The lower half of a robot's removable container holds dust under 13 kPa of suction beside 0.25 L of water whose level must show; 50,000 are needed a year. From the robot's axis (x left, y rearward) and the floor, it reaches from z 20 to a watertight seam at z 42, with inner room up to z 66, or z 60.3 behind y 124, inside radius 160 mm and behind y 80, or y 56 between x −26 and 58; the robot's bay cuts off its front corners along lines from (±112, 80) to (±140.2, 114). Air enters at y 56, 52 mm wide about x 6 from z 25, and leaves at y 80 by a 30 mm port at x −68, z 42, behind a 70 × 43.8 × 12 mm filter, which squeezes a 4 mm foam gasket against the wall round the port. From a tray below rise 24.4 mm motors to z 50.7 at (±29, 128), a 15.2 mm pump to z 43 at (0, 133.5), a 4 mm spout with an O-ring at (−3, 113), and five 2.2 mm screws.

The level must show and the seam must hold water, so I use smoked polycarbonate, which is clear enough and welds well by ultrasound. Walls and floor are 2 mm.

The motors and pump stand higher than the floor, so closed towers rise round them and keep them dry while water surrounds them. Those for the motors have walls of about 1.7 mm. The five screw bosses are blind, with 1.5 mm left above each hole, and their pilots are slightly wide because polycarbonate cracks round a tight screw.

Along the seam runs a tongue 0.8 mm wide and 1 mm high, which sets the halves to each other, with a small ridge on top that melts in the weld. It also follows the wall between the rooms. A flange at the rear gives the welding tool a bearing. Tall guides hold the filter, and a counterbore of 5.6 mm squeezes the O-ring by 20%.

CAD program (CadQuery, mm):

```python
"""Container bottom."""

from math import cos, radians, sin, tan
import cadquery as cq

DRAFT = 0.6
LEAST_DRAFT = 0.55
SMALL = 2.2
TANK_PILOT = 0.85 * SMALL
DUCT_X = 6
DUCT_Z = 32
DUCT_W = 52
DUCT_H = 14
FAN_X = -68
FAN_Z = 42
BIN_R = 158.3
BIN_FRONT = 56
BIN_SHOULDER = 80
BIN_PLAN = [(-140.2, 114), (-112, BIN_SHOULDER), (-26, BIN_SHOULDER), (-26, BIN_FRONT), (58, BIN_FRONT), (58, BIN_SHOULDER), (112, BIN_SHOULDER), (140.2, 114), (140.2, 170), (-140.2, 170)]
BIN_WALL = 2.0
BIN_Z = 20
SEAM = 42
DUST_ROOM = [(-111, 0), (56.2, 0), (56.2, 108), (-36, 108), (-48, 117.5), (-88, 117.5), (-111, 100)]
SEAM_FLANGE = (1.2, 1.5)  # width and height, on each half
TONGUE = (0.8, 1)
DIRECTOR = (0.6, 0.4)
FILTER_X = -71.5
FILTER_Y = 90.9
FILTER_W = 70
FILTER_H = 43.8
FILTER_T = 12
BASE_SCREWS = [(16, 70), (-88, 102), (98, 92), (-62, 124), (62, 124)]
BIN_OUTLET = (-3, 113)
TANK_TICKS, TICK_AT = [28.5, 36, 45.5, 53.5, 60], 140.5
MOP_MOTOR = (29, 128)
PUMP = (0, 133.5)


def polar(r, angle):
    """The point at radius r, so many degrees from the nose toward the left."""
    return r * sin(radians(angle)), -r * cos(radians(angle))


def rect(x0, x1, y0, y1):
    return [(x0, y0), (x1, y0), (x1, y1), (x0, y1)]


def level(z):
    return cq.Workplane("XY", origin=(0, 0, z))


def discs(d, z0, z1, *points, draft=0):
    """Round solids from z0 up to z1, narrowing by the draft."""
    return level(z0).pushPoints(points).circle(d / 2).extrude(z1 - z0, taper=draft)


def grown(points, by):
    """A counter-clockwise polygon, moved outward all round."""
    out = []
    for a, b, c in zip([points[-1], *points], points, [*points[1:], points[0]]):
        n, m = (cq.Vector(q[1] - p[1], p[0] - q[0]).normalized() for p, q in ((a, b), (b, c)))
        corner = cq.Vector(*b) + (n + m) * (by / (1 + n.dot(m)))
        out.append((corner.x, corner.y))
    return out


def frustum(points, z0, z1, by=0):
    """A solid on the polygon at z0, grown by so much at z1, with sharp corners."""
    first = [cq.Vector(x, y, z0) for x, y in points]
    last = [cq.Vector(x, y, z1) for x, y in grown(points, by)]
    sides = [[a, b, d, c] for a, b, c, d in zip(first, first[1:] + first[:1], last, last[1:] + last[:1])]
    faces = [cq.Face.makeFromWires(cq.Wire.makePolygon(ring, close=True)) for ring in [first, last, *sides]]
    return cq.Workplane(obj=cq.Solid.makeSolid(cq.Shell.makeShell(faces)))


def grommet_span(more):
    return DUCT_X - DUCT_W / 2 - more, DUCT_X + DUCT_W / 2 + more


FAN_SEAL = (44, 30, 4)


def bin_plan(inset=0):
    points = grown(BIN_PLAN, -inset)
    return cq.Sketch().polygon([*points, points[0]]).circle(BIN_R - inset, mode="i").vertices().fillet(1.2)


def bin_block(inset, z0, z1, draft=0):
    return level(z0).placeSketch(bin_plan(inset)).extrude(z1 - z0, taper=draft)


def bin_rooms(z0, z1):
    """The dust room and the water tank."""
    lean = abs(z1 - z0) * tan(radians(DRAFT))
    between = frustum(grown(DUST_ROOM, BIN_WALL), z0, z1, lean).cut(frustum(DUST_ROOM, z0, z1, -lean))
    return bin_block(BIN_WALL, z0, z1, DRAFT).cut(between)


def seam_band(width, z0, z1, draft=0):
    """A band along the middle of the outer walls and of the wall between the rooms, which ends beside the two ports."""
    near, far = (BIN_WALL - width) / 2, (BIN_WALL + width) / 2
    lean = (z1 - z0) * tan(radians(draft))
    between = (
        frustum(grown(DUST_ROOM, far), z0, z1, -lean)
        .cut(frustum(grown(DUST_ROOM, near), z0, z1, lean))
        .intersect(bin_block(BIN_WALL / 2, z0, z1))
        .intersect(frustum(rect(-150, 150, BIN_SHOULDER, 170), z0, z1))
    )
    return (
        bin_block(near, z0, z1, draft)
        .cut(bin_block(far, z0, z1, -draft))
        .union(between)
        .cut(frustum(rect(*grommet_span(near + 0.3), 50, 60), z0, z1, lean))
        .cut(frustum(rect(FAN_X - FAN_SEAL[1] / 2 - near, FAN_X + FAN_SEAL[1] / 2 + near, 75, 85), z0, z1, lean))
    )


def seam_flange():
    """The welder's horn and anvil bear on it."""
    r0, r1, a0, a1 = BIN_R - 1, BIN_R + SEAM_FLANGE[0], 128.5, 231.5
    mid = (a0 + a1) / 2
    return (
        level(SEAM - SEAM_FLANGE[1])
        .moveTo(*polar(r0, a0))
        .lineTo(*polar(r1, a0))
        .threePointArc(polar(r1, mid), polar(r1, a1))
        .lineTo(*polar(r0, a1))
        .threePointArc(polar(r0, mid), polar(r0, a0))
        .close()
        .extrude(SEAM_FLANGE[1])
    )


floor, (x, y) = BIN_Z + BIN_WALL, MOP_MOTOR

part = bin_block(0, SEAM, BIN_Z, DRAFT).union(seam_flange()).cut(bin_rooms(SEAM, floor))

# the inlet from the roller and the outlet to the fan
left, right = grommet_span(0)
inlet = (
    cq.Workplane("XZ", origin=(0, BIN_FRONT - 2, 0))
    .polyline([(left, DUCT_Z - DUCT_H / 2), (right, DUCT_Z - DUCT_H / 2), (right + 0.3, SEAM), (left - 0.3, SEAM)])
    .close()
    .extrude(-5)
)
outlet = cq.Workplane("XZ", origin=(0, BIN_SHOULDER - 2, 0)).center(FAN_X, FAN_Z).circle(FAN_SEAL[1] / 2).extrude(-5)
part = part.cut(inlet).cut(outlet)

# an upright plane through the robot's axis that looks outward; its second axis is z
facing = cq.Plane(
    origin=(0, 0, 0),
    xDir=(cos(radians(TICK_AT)), sin(radians(TICK_AT)), 0),
    normal=(*polar(1, TICK_AT), 0),
)
for z in TANK_TICKS:
    if BIN_Z < z < SEAM:
        r = BIN_R - (SEAM - z) * tan(radians(DRAFT)) - 0.15
        part = part.cut(cq.Workplane(facing).workplane(offset=r).center(0, z).rect(4, 0.6).extrude(160 - r))

# dry towers over the motors and the pump, the filter's guides, blind bosses and the water outlet
part = (
    part.union(discs(29.2, floor, 53, (x, y), (-x, y), draft=DRAFT))
    .union(discs(19.6, floor, 44.8, PUMP, draft=DRAFT))
    .cut(discs(25.8, BIN_Z, 51.3, (x, y), (-x, y), draft=DRAFT))
    .cut(discs(16.2, BIN_Z, 43.1, PUMP, draft=DRAFT))
)

side = (FILTER_W / 2 + 0.2, FILTER_W / 2 + 2.3)
back = FILTER_T / 2 + 2.1
for x0, x1, y0, y1, height in [
    (*side, BIN_SHOULDER + 2.5 - FILTER_Y, back, FILTER_H),
    (FILTER_W / 2 - 3.5, side[1], FILTER_T / 2, back, FILTER_H),
    (*side, BIN_SHOULDER + 1.5 - FILTER_Y, BIN_SHOULDER + 3.7 - FILTER_Y, SEAM - floor),
]:
    part = part.union(
        cq.Workplane("XY", origin=(FILTER_X, FILTER_Y, floor))
        .pushPoints([((x0 + x1) / 2, (y0 + y1) / 2), (-(x0 + x1) / 2, (y0 + y1) / 2)])
        .rect(x1 - x0, y1 - y0)
        .extrude(height, taper=LEAST_DRAFT)
    )

tip = SEAM + TONGUE[1]
part = (
    part.union(discs(4.8, floor, floor + 7.5, *BASE_SCREWS, draft=DRAFT))
    .union(discs(8.4, floor, floor + 1, BIN_OUTLET))
    .cut(discs(TANK_PILOT, BIN_Z, floor + 6, *BASE_SCREWS))
    .cut(discs(4.2, BIN_Z, floor + 1, BIN_OUTLET))
    .cut(discs(5.6, BIN_Z, BIN_Z + 1.3, BIN_OUTLET))  # for a 4 x 1 O-ring, squeezed by 20%
    .cut(discs(5.6 + 2 * 0.3, BIN_Z, BIN_Z + 0.4, BIN_OUTLET, draft=45))
    .union(seam_band(TONGUE[0], SEAM, tip))
    .union(seam_band(DIRECTOR[0], tip, tip + DIRECTOR[1], 30))
)

result = part
```
